Cutting height on our mower is set by a hand control with nine positions, 36° apart. I need that control.

Heights are from the top of the lid's bearing collar, which is 22.4 mm across and carries your part. A recess for an O-ring, 17.3 mm across, is sunk in that top. A cam spindle comes up through it to 7 mm: 10.5 mm round with one flat 3.8 mm from the axis, and a pilot in its end for a 3.5 mm screw with a 6.6 mm head. The lid's face is at -4.5. On it stands a fixed stop between radii 26.3 and 29.5, up to 0.5 high and 47.8° long. Seen from above with the cam in its first position, it begins 12.1° anticlockwise from the middle of the flat; the control turns clockwise from there. Moulded-in scale marks begin at radius 36 and must stay visible. A 52 × 1.6 mm cap with a raised arrow will be glued on top, to hide the screw and point to the scale.

Someone will force it at the end of its travel with 120 N at the rim. Wet hands, full sun. 30,000 a year.

Nine positions need 8 × 36 = 288° of travel. The fixed stop takes 47.8°, so a lug of 24° under the dial leaves 288.2°.

Forcing the rim gives 120 N × 33 mm = 4 N·m. The lug is part of the dial and meets the lid at a radius of about 28 mm, with 142 N. That torque never passes through the spindle's flat, which has only the cam to turn.

The dial is 66 mm across with 44 small ribs for wet fingers; they reach a radius of about 34, inside the scale. Its skirt ends 1 mm above the lid's face, so grit doesn't drag. The hub rests on the collar and fits the spindle's flat with under 0.2 mm of play, and the screw pulls against a 2.5 mm web. A recess 1.8 mm deep takes the cap.

Skirt and top plate are both 2.4 mm thick, and the lug is cored out to avoid a sink mark. A solid rim round the cap would be 4.2 mm thick, and likely to sink in plain view. So it has a groove from below, 1.8 mm deep from radius 28.5 out to the skirt and broken only by the lug's walls, which leaves 2.4 mm there too. ASA holds its colour outdoors, and a two-part mould is enough.

The part in FreeCAD (millimetres):

```python
"""Dial. The top of the lid's collar, from which the brief measures heights, is at z = 188. The spindle's flat and the lug face +x."""

import math
import FreeCAD as App
import Part
from FreeCAD import Vector

COLLAR_TOP = 188
SPINDLE_TOP = 195
DIAL_R, DIAL_Z, DIAL_TOP, DIAL_RIBS, DIAL_CAP_R, DIAL_KEY = 33, 184.5, 205, 44, 26, (10.5, 3.8)
DIAL_LUG = 12
LONG = (2.7, 7.6, 3.9)
UP = Vector(0, 0, 1)


def slope(degrees):
    return math.tan(math.radians(degrees))


def polar(r, degrees):
    return r * math.cos(math.radians(degrees)), r * math.sin(math.radians(degrees))


def box(x0, x1, y0, y1, r=0):
    return [(x0, y0, r), (x1, y0, r), (x1, y1, r), (x0, y1, r)]


def outline(corners, z=0, grow=0):
    """A level wire through corners (x, y, radius), moved outward by grow."""
    spots = [Vector(c[0], c[1], z) for c in corners]
    hand = math.copysign(1, sum(a.x * b.y - a.y * b.x for a, b in zip(spots, spots[1:] + spots[:1])))
    bends = []
    for k, corner in enumerate(corners):
        come = (spots[k] - spots[k - 1]).normalize()
        go = (spots[(k + 1) % len(spots)] - spots[k]).normalize()
        spot = spots[k] + (come + go).cross(UP) * (hand * grow / (1 + come.dot(go)))
        if len(corner) < 3 or not corner[2]:
            bends.append([spot])
            continue
        r, half = corner[2] + grow, math.acos(come.dot(go)) / 2
        inward = (go - come).normalize()
        bends.append([spot - come * (r * math.tan(half)), spot + inward * (r / math.cos(half) - r), spot + go * (r * math.tan(half))])
    edges = []
    for bend, after in zip(bends, bends[1:] + bends[:1]):
        if len(bend) == 3:
            edges.append(Part.Arc(*bend).toShape())
        edges.append(Part.LineSegment(bend[-1], after[0]).toShape())
    return Part.Wire(edges)


def drafted(corners, z0, z1, draft=1.0):
    """The outline drawn from z0 to z1, narrowing by the draft."""
    return Part.makeLoft([outline(corners, z0), outline(corners, z1, -(z1 - z0) * slope(draft))], True, True)


def flatted(d, flat, z0, z1, draft):
    """A round with one flat, which faces +x."""
    peg = Part.makeCone(d / 2, d / 2 - (z1 - z0) * slope(draft), z1 - z0, Vector(0, 0, z0))
    return peg.cut(drafted(box(flat, d, -d, d), z0, z1, -draft))


def ring(r, inset, z):
    """A level circle of three arcs, inset from the dial's radius."""
    return Part.Wire([Part.makeCircle(r, Vector(DIAL_R - inset, 0, z), UP, a, a + 120) for a in (0, 120, 240)])


well, plate, groove = DIAL_TOP - 1.8, DIAL_TOP - 4.2, DIAL_TOP - 2.4
profile = outline([(DIAL_R - 2.4, DIAL_Z), (DIAL_R, DIAL_Z), (DIAL_R - 0.5, DIAL_TOP, 2), (DIAL_CAP_R + 0.15, DIAL_TOP), (DIAL_CAP_R + 0.1, well), (7, well), (6.9, SPINDLE_TOP + 2.5),
                   (LONG[2] / 2, SPINDLE_TOP + 2.5), (LONG[2] / 2, COLLAR_TOP), (9.3, COLLAR_TOP), (9.5, plate),
                   (DIAL_CAP_R + 2.4, plate), (DIAL_CAP_R + 2.5, groove), (DIAL_R - 2.8, groove)])  # the groove keeps the rim round the cap from sinking
profile.rotate(Vector(0, 0, 0), Vector(1, 0, 0), 90)
body = Part.Face(profile).revolve(Vector(0, 0, 0), UP, 360)
body.rotate(Vector(0, 0, 0), UP, 360 / DIAL_RIBS)  # the seam runs inside a rib and the lug's wall

rib = Part.makeLoft([ring(1.5, 0.4, DIAL_Z), ring(1.35, 0.8, DIAL_TOP - 2), ring(0.5, 1.6, DIAL_TOP - 0.8)], True, True)
ribs = [rib.rotated(Vector(0, 0, 0), UP, 360 * k / DIAL_RIBS) for k in range(DIAL_RIBS)]

lug = drafted([polar(r, side * DIAL_LUG) for r, side in ((25.4, -1), (32, -1), (32, 1), (25.4, 1))], DIAL_Z, groove + 0.3, -0.6)  # meets the end stop
lug = lug.cut(drafted(box(27, 30.2, -3.2, 3.2, 0.5), DIAL_Z, groove + 0.3, 0.6))  # only its walls cross the groove

dial = body.multiFuse(ribs).fuse(lug).removeSplitter()
dial = dial.cut(flatted(DIAL_KEY[0] + 0.15, DIAL_KEY[1] + 0.08, COLLAR_TOP, SPINDLE_TOP, 0.55))

result = dial
Part.show(result)
```
